Design the fixed axle on which a track wheel of a small crawler turns. Measured from the wheel's middle, two sealed ball bearings, 20 mm bore and 14 mm wide, have their outer faces at 52 mm on each side, and their inner rings must be held apart and clamped. Loose spacers 11.8 mm long follow, then side plates 8 mm thick with inner faces at 64 mm and open slots 16.5 mm wide. M16 flange nuts, 16 mm high, clamp the plates; there is room to 115 mm from the middle. The worst load is 7.1 kN, shared by the two bearings, on the wheel that turns the track round. It works in mud and water, and 3,200 are needed a year.

The nuts should clamp one solid stack: plate, spacer, inner ring, axle, and the same again. So the middle of the axle is a 25 mm collar, 76 mm long, whose ends stop the inner rings at 38 mm from the middle.

The seats are 19.99 mm. The inner rings stand still under the load, so a sliding fit is enough, and only the outer rings need a tight seat, in the wheel. Each seat ends 0.5 mm short of the plate, and from there the end is M16 and passes the 16.5 mm slot. The ends reach 103 mm.

Each bearing passes 3.55 kN to its plate on a lever of 23 mm. That is 82 N m, or 104 MPa in the 20 mm seat, which C45 bears without heat treatment.

The axle is turned and threaded from bright bar, the same from both ends, and zinc plated with only the bearing seats masked. The threads stand in the mud and are plated too: 8 µm of zinc adds 32 µm to their pitch diameter, and tolerance 6g leaves 38 µm for it.

CAD program (CadQuery, mm):

```python
"""Axle."""

import cadquery as cq

WHEEL_HALF = 52
WHEEL_BEARING = (20, 47, 14)
SEAT_FLOOR = WHEEL_HALF - WHEEL_BEARING[2]
AXLE_SEAT = 19.99
AXLE_HALF = 103
AXLE_THREAD = 16
AXLE_COLLAR = 25
PLATE_IN = 64


def both_ends(half):
    """A profile that is the same on both sides of z = 0."""
    return half + [(r, -z) for r, z in reversed(half)]


AXLE_PROFILE = [(AXLE_THREAD / 2 - 1.5, AXLE_HALF), (AXLE_THREAD / 2, AXLE_HALF - 1.5), (AXLE_THREAD / 2, PLATE_IN - 0.5), (AXLE_SEAT / 2 - 0.5, PLATE_IN - 0.5),
                (AXLE_SEAT / 2, PLATE_IN - 1.5), (AXLE_SEAT / 2, SEAT_FLOOR), (AXLE_COLLAR / 2, SEAT_FLOOR)]

axle = (
    cq.Workplane("XZ")
    .polyline(both_ends([(0, AXLE_HALF), *AXLE_PROFILE]))
    .close()
    .revolve(360, (0, 0), (0, 1))
)

result = axle
```
